Coolant and chips hit the front of our spindle, and this cap keeps them from the bearings. It also clamps the front bearing's outer ring, 68 mm across, whose front face is the datum. The ring stands 0.8 mm proud of a housing neck 84 mm across; a 90 mm barrel begins 14 mm behind the datum. The neck has six M4 threads on a 76 mm circle, one of them straight below the axis, and an O-ring on its outside. Screws are M4 x 12. The shaft is 48 mm across up to 33 mm ahead of the datum, and turns at 2,000 rpm. There a ring is fixed to it, with a 52 mm tongue from 33 to 38.5 ahead and a 60 mm flange in front of that. A 48 x 62 x 8 lip seal goes inside. The spindle lies level. We build 200 a year.

Three barriers in a row do the sealing. First, the cap's mouth runs 0.3 mm from the ring's tongue and from the shaft. Second, what gets through drops into a 54 mm sump, and a 3 mm hole on the underside lets it out. Third comes the lip seal, in a 62 mm H8 seat bored from the rear.

The cap's inner face bears on the bearing ring. Its skirt goes 13.2 mm back over the neck and O-ring, and stops 0.8 mm short of the barrel, so all the screw force reaches the ring. Skirt and seal seat are turned in one chucking, which keeps the seal true to the shaft.

Aluminium 6061 turns quickly, and anodising stands up to coolant. The flange is 88 mm across, with the screw heads sunk 5 mm; the boss in front is 60 mm, like the ring's flange. A shallow groove runs round the skirt.

The model, in CadQuery:

```python
"""Nose cap. z runs back from its front face, so the datum, the bearing ring's front face, is at z = 38; +y points down.
BEARING_Y and CAP_Y are places along the spindle, counted back from the barrel's front end."""

from math import cos, radians, sin
import cadquery as cq

EDGE, LEAD_IN = 0.5, 1.5  # chamfer, and its length where a seal or bearing passes
CLEAR = {4: 4.5, 5: 5.5, 6: 6.6, 8: 9}
SEAL = (48, 62, 8)
BEARING_Y = -14
MAZE = 0.3
CAP_D, CAP_T, CAP_PCD, CAP_BORE, CAP_SINK, BOSS_D, BOSS_L, BOSS_R = 88, 11, 76, 8.5, 5, 60, 27, 3
SEAM_AT, SEAM_W, SEAM_DEEP = 38.5, 0.8, 0.4
NECK_D, CAP_GAP = 84, 0.8  # the gap lets the cap clamp the outer rings of the narrowest pair
CAP_Y = BEARING_Y - CAP_T - BOSS_L
CAP_L = -CAP_Y - CAP_GAP
SEAL_AT, SUMP_D, SUMP_AT, DRAIN_D, DRAIN_AT = 29, 54, 18, 3, 21
TONGUE_D = 52
TONGUE_L = 5.5


def circle_of(pcd, n=6, start=30):
    return [(pcd / 2 * cos(radians(start + 360 * k / n)), pcd / 2 * sin(radians(start + 360 * k / n))) for k in range(n)]


def cap_inside():
    """From the rear: skirt over the housing's neck, H8 seat for a DIN 3760 seal, drained sump, gap round the shaft."""
    skirt, seat, back = NECK_D / 2, SEAL[1] / 2, BOSS_L + CAP_T
    return [(skirt + EDGE, CAP_L), (skirt, CAP_L - LEAD_IN), (skirt, back), (seat + EDGE, back), (seat, back - LEAD_IN), (seat, SEAL_AT),
            (SUMP_D / 2, SEAL_AT), (SUMP_D / 2, SUMP_AT), (SEAL[0] / 2 + MAZE, SUMP_AT), (SEAL[0] / 2 + MAZE, 0)]


r, boss = CAP_D / 2, BOSS_D / 2
cap = (
    cq.Workplane("XZ")
    .polyline([(boss - EDGE, 0), (boss, EDGE), (boss, BOSS_L), (r - EDGE, BOSS_L), (r, BOSS_L + EDGE), (r, CAP_L - EDGE),
               (r - EDGE, CAP_L)] + cap_inside())
    .close()
    .revolve(360, (0, 0, 0), (0, 1, 0))
)
cap = (
    cap.edges("%CIRCLE")
    .filter(lambda e: abs(e.radius() - boss) < 1e-4 and abs(e.Center().z - BOSS_L) < 1e-4)
    .fillet(BOSS_R)
)

seam = cq.Workplane("XY", origin=(0, 0, SEAM_AT)).circle(r).circle(r - SEAM_DEEP).extrude(SEAM_W)
tongue = cq.Workplane("XY").circle(TONGUE_D / 2 + MAZE).extrude(TONGUE_L)
cap = cap.cut(seam).cut(tongue)

front = cq.Plane(origin=(0, 0, BOSS_L), xDir=(1, 0, 0), normal=(0, 0, -1))
cap = (
    cap.copyWorkplane(cq.Workplane(front))
    .pushPoints(circle_of(CAP_PCD))
    .cboreHole(CLEAR[4], CAP_BORE, CAP_SINK)
)

# drain on the underside
drain = cq.Workplane("XZ", origin=(0, boss, DRAIN_AT)).circle(DRAIN_D / 2).extrude(boss / 2)
result = cap.cut(drain)
```
